- A small screwed joint at the end of a square post. Two posts carry dust ducts on a moving machine; a third carries a safety scanner on its top.
- Posts: 50 x 50 x 3 mm, or 40 x 40 mm for the scanner, welded on centrally.
- Other side: two M6 screws 84 mm apart, on the post's centre line. One of the surfaces is an arm only 50 mm wide, with 12 mm corner radii and the screws along it; the scanner's base is 110 x 70 mm.
- Worst load: a hose pulls 100 N sideways, in any direction, 1 m above the joint.
- The screws must be reachable with a hex key beside the post.
- 360 a year.

One plate serves all three posts: 110 x 70 x 7.9 mm S235, laser-cut, with 6 mm corner radii and two 6.6 mm holes 84 mm apart.

The hose's pull makes 100 N m. Its worse direction is across the line of screws, where the plate can only lever on the edge of the narrow arm's flat top, 13 mm away. That draws 7.7 kN, or 3.8 kN a screw, a third of the proof load of a class 8.8 M6. Between screw and post wall the lever is 17 mm: 65 N m over 735 mm³ gives 89 N/mm², so 8 mm plate is stiff enough and doesn't warp much under the weld.

The same 17 mm leaves 12 mm between a screw's head and the post for the weld and a key. There is also a 10 mm hole in the middle. The plate is welded square to its post and painted with it.

The part in OpenSCAD (millimetres):

```openscad
// Post foot.

$fn = 96;
eps = 0.01;

T8 = 7.94;
CLEAR_M6 = 6.6;

POST_FOOT = [110, 70];
POST_SCREWS = [for (x = [-84 / 2, 84 / 2]) [x, 0]];

// Holes that go through the plate at the spots.
module holes(spots, d) {
    for (spot = spots)
        translate([spot[0], spot[1], -eps])
            cylinder(d = d, h = T8 + 2 * eps);
}

// A cut plate that lies on z = 0.
module plate(size, t, corner) {
    linear_extrude(height = t)
        offset(r = corner)
            square([size[0] - 2 * corner, size[1] - 2 * corner], center = true);
}

module post_foot() {
    difference() {
        plate(POST_FOOT, T8, 6);
        holes(POST_SCREWS, CLEAR_M6);
        holes([[0, 0]], 10);
    }
}

post_foot();
```
